A satellite's propellant tank has two domed ends and a straight middle. This part is the middle.

Requirements:
- The inside radius is 565 mm, to meet the domes' skirts edge to edge.
- The length is 940 mm, with both ends square to the axis.
- Working pressure is 17 bar, and the relief valve opens at 22 bar. At 22 bar the wall must keep a factor of 1.25 against yield.
- It holds nitrogen tetroxide or monomethylhydrazine for 15 years.
- A support ring will be welded round the outside at mid-length, and four thin vanes along the inside.
- The outside must stay within a radius of 575 mm.
- The works can roll and weld sheet, and has no large forging or heat-treatment plant.
- Eight are made a year.

Pressure sets the wall. At 22 bar with the factor of 1.25, the hoop stress is 2.2 × 1.25 × 565 / t. Grade 2 titanium yields at 275 MPa, so t must be at least 5.7; I take 6. At the working 17 bar the stress is 160 MPa.

Grade 2 resists both propellants, rolls cold and welds without later hardening. Soft welded 5052 aluminium, at about 90 MPa, would need 17 of wall and weigh some 1.7 times as much.

The part is a plain cylinder, 1,130 inside, 1,142 outside and 940 long. A laser-cut blank is rolled and closed with one butt weld. There are no holes or steps: ports belong in the domes, and the ring and vanes are welded on. It weighs about 91 kg, which is the price of using a soft grade.

The model, in CadQuery:

```python
"""Tank barrel."""

import cadquery as cq

TANK_R = 565
TANK_T = 6
BARREL = 970
DOME_SKIRT = 15
BARREL_LENGTH = BARREL - 2 * DOME_SKIRT

result = (
    cq.Workplane("XY", origin=(0, 0, -BARREL_LENGTH / 2))
    .circle(TANK_R + TANK_T)
    .circle(TANK_R)
    .extrude(BARREL_LENGTH)
)
```
